Behind this cover sits the motor that turns a robot's tool. Datum: the wrist pivot axis on the housing's flat side, x forward, y up. The opening has five rounded corners of 12 to 13 mm radius, centred at (-34, -18), (62, -18), (80, 36), (26, 36) and (-20, 3). The housing's flat rim round it is 9 mm wide below and about 10 mm or more elsewhere.

The motor fills x = 0 to 60 and starts 16 mm behind the face. The gripper's connections belong on the cover: an M14 bulkhead union for air and a panel socket with a 16 mm thread, each with a nut behind. Hoses and plugs get tugged in use. Fitters lift the cover off with both lines attached. Dusty hall, 120 a year.

Tugged plugs call for a stiff plate, so I use 4 mm 5052-H32, laser-cut to a five-sided outline that follows the opening and overlaps it all round. Five countersunk M4 screws, one near each corner, hold it flat without heads that catch on cartons.

Both connectors go in the front part, ahead of the motor, where their lines have room to bend: the air union in a 14.5 mm hole at (78, 35), the socket in a 16.2 mm hole at (71, 10). They stand 26 mm apart, which leaves 5 mm between their nuts, and both nuts stay inside the opening. The cover thus carries its two connectors and comes off as one unit. Tumbling breaks the edges before paint.

The model, in CadQuery:

```python
"""Wrist cover. The places below are listed from the brief's datum, x forward; the model mirrors them, so its x points back, y up, and z out from the housing's face."""

import cadquery as cq

CLEARANCE = {3: 3.4, 4: 4.5, 5: 5.5, 6: 6.6, 8: 9, 10: 11, 12: 13.5, 16: 18}
SUNK_HEAD = 2.24  # a countersunk head, in thread diameters
COVER = 4
BULKHEAD_HOLE = 14.5
WRIST_COVER = [(-49, -30), (79, -30), (103, 57), (20, 57), (-37, 12)]
WRIST_COVER_RADIUS = 8
WRIST_COVER_SCREW = 4
WRIST_COVER_SCREWS = [(-49, -30), (79, -30), (98, 55), (22, 56), (-37, 12)]
AIR_OUTLET = (78, 35)
TOOL_SOCKET_AT = (71, 10)
TOOL_SOCKET_HOLE = 16.2


def from_behind(places):
    return [(-x, y) for x, y in places][::-1]


clearance = CLEARANCE[WRIST_COVER_SCREW]
sunk_head = SUNK_HEAD * WRIST_COVER_SCREW + 0.04

plate = (
    cq.Workplane("XY")
    .polyline(from_behind(WRIST_COVER))
    .close()
    .offset2D(WRIST_COVER_RADIUS, "arc")
    .extrude(COVER)
)

plate = (
    plate.faces(">Z")
    .workplane(origin=(0, 0, 0))
    .pushPoints(from_behind(WRIST_COVER_SCREWS))
    .cskHole(clearance, sunk_head, 90)
)

plate = (
    plate.faces(">Z")
    .workplane(origin=(0, 0, 0))
    .pushPoints(from_behind([AIR_OUTLET]))
    .hole(BULKHEAD_HOLE)
)

plate = (
    plate.faces(">Z")
    .workplane(origin=(0, 0, 0))
    .pushPoints(from_behind([TOOL_SOCKET_AT]))
    .hole(TOOL_SOCKET_HOLE)
)

result = plate
```
